Design the lid over a long slot in a lab table, so that nothing falls onto the ball screw below. Heights are from the table's top, positions from the slot's middle. The slot is 1,110 mm long and 28 mm wide. A bridge moves along it, 515 mm each way. The bridge's floor is 12 mm up, and its two uprights stand 106 mm apart, one on each side of the lid. A slide plate passes over everything, 28 mm up.

The lid rests on two blocks at ±725 mm, 20 mm long and 23.8 mm high, with M4 screws at ±20 mm across. On the way the bridge supports it with two plastic pads, 20 mm in diameter, at ±26 mm across and 23.5 mm up. The lid carries only its own weight. It is in full view and gets wiped. Six a year.

Between pads and slide plate there is only 4.5 mm, so the lid must be thin sheet, yet it spans 1,450 mm. A flat strip 100 x 1.2 mm would hang down by nearly 200 mm under its own weight. Bending both long edges down raises the second moment from 14 to about 800 mm⁴ and cuts the sag to about 4 mm. The bridge's pads carry it over the bridge.

I use 1.2 mm stainless 304, laser cut, bent along both edges and polished, since it is seen and wiped. The length is 1,480 mm, which covers the end blocks.

At 100 mm wide it leaves 3 mm to each upright. The edges are 11 mm deep, so at the blocks' height they end 2 mm above the bridge's floor. The top lies 25 mm up. That leaves 3 mm under the slide plate for low button heads on the four M4 screws.

The part in OpenSCAD (millimetres):

```openscad
// Slot cover. Origin: the middle of its top face, 25 above the table's top; x runs along the slot.

$fn = 96;

CROSS_RAIL_L = 1480;
COVER_W = 100;
COVER_H = 11;
COVER_T = 1.2;
COVER_POST_X = 725;
COVER_SCREW_V = 20;
CLEAR_4 = 4.5;
BOTH = [-1, 1];
eps = 0.01;

w = COVER_W / 2;
t = COVER_T;

// A rectangle hanging from y = 0, w to each side, its upper corners rounded by r.
module round_topped(w, h, r) {
    hull() {
        for (i = BOTH)
            translate([i * (w - r), -r])
                circle(r);
        translate([-w, -h])
            square([2 * w, h - r]);
    }
}

module profile() {
    difference() {
        round_topped(w, COVER_H, 2 * t);
        translate([0, -t])
            round_topped(w - t, COVER_H, t);
    }
}

module cover() {
    difference() {
        rotate([90, 0, 90])
            linear_extrude(CROSS_RAIL_L, center = true)
                profile();
        for (i = BOTH, j = BOTH)
            translate([i * COVER_POST_X, j * COVER_SCREW_V, -t - eps])
                cylinder(d = CLEAR_4, h = t + 2 * eps);
    }
}

cover();
```
